Design the vertical member of a drone's landing leg. The aircraft has two legs and no dampers, so this piece must also be the spring.

Heights are from the ground. The skid below is 10 mm wide with its top at 20 mm. Two foot plates lie flat on the skid's sides and take M4 bolts at 34 and 58 mm, running across the aircraft. At the top, M4 bolts at 570 and 610 mm run fore and aft through two plates 32 mm apart. The arm's underside is at 632.5 mm.

One leg must catch 29.5 kg drifting sideways at 0.8 m/s without taking a set. A hard landing also puts 145 N fore and aft at the ground. Used outdoors; 40 a year.

The foot plates fix the thickness at 10 mm. That leaves the depth and the alloy to me. I saw a solid 10 x 20 mm bar to 608 mm and drill it; it ends 4.5 mm short of the arm. Between the top plates it leaves 6 mm on either side, which a packer must fill so that the plates hold the bar fore and aft.

The drift brings ½ × 29.5 × 0.8² = 9.4 J. Bent sideways over 570 mm, and allowing for the weight leaning on it, the bar gives about 1.33 N/mm. The foot therefore moves 119 mm under 158 N. At the lower top hole that makes (158 × 570 + 290 × 119) / 309 mm³ = 403 MPa. 6061 yields near 276, so I take 7075-T6 at about 500.

Fore and aft the bar stands on its 20 mm depth: 145 × 570 / 387 mm³ = 214 MPa.

Holes are 4.2 mm, a close fit on M4, so the joints have little slack. The bar is painted black.

The part in CadQuery (millimetres):

```python
"""Upright. Solid, and the aircraft's landing spring: it gives 120 mm sideways before it yields."""

import cadquery as cq

LEG_W = 20
LEG_T = 10
UPRIGHT_TOP = 628
GUSSET_BOLT_Z = (610, 570)
FOOT_BOLTS = [(-20, 10), (20, 10), (0, 34), (0, 58)]
LEG_HOLE = 4.2

result = (
    cq.Workplane("XY", origin=(0, 0, LEG_W))
    .rect(LEG_T, LEG_W)
    .extrude(UPRIGHT_TOP - LEG_W)
    .faces(">X")
    .workplane(origin=(0, 0, 0))
    .pushPoints(FOOT_BOLTS[2:])
    .hole(LEG_HOLE)
    .faces("<Y")
    .workplane(origin=(0, 0, 0))
    .pushPoints([(0, z) for z in GUSSET_BOLT_Z])
    .hole(LEG_HOLE)
)
```
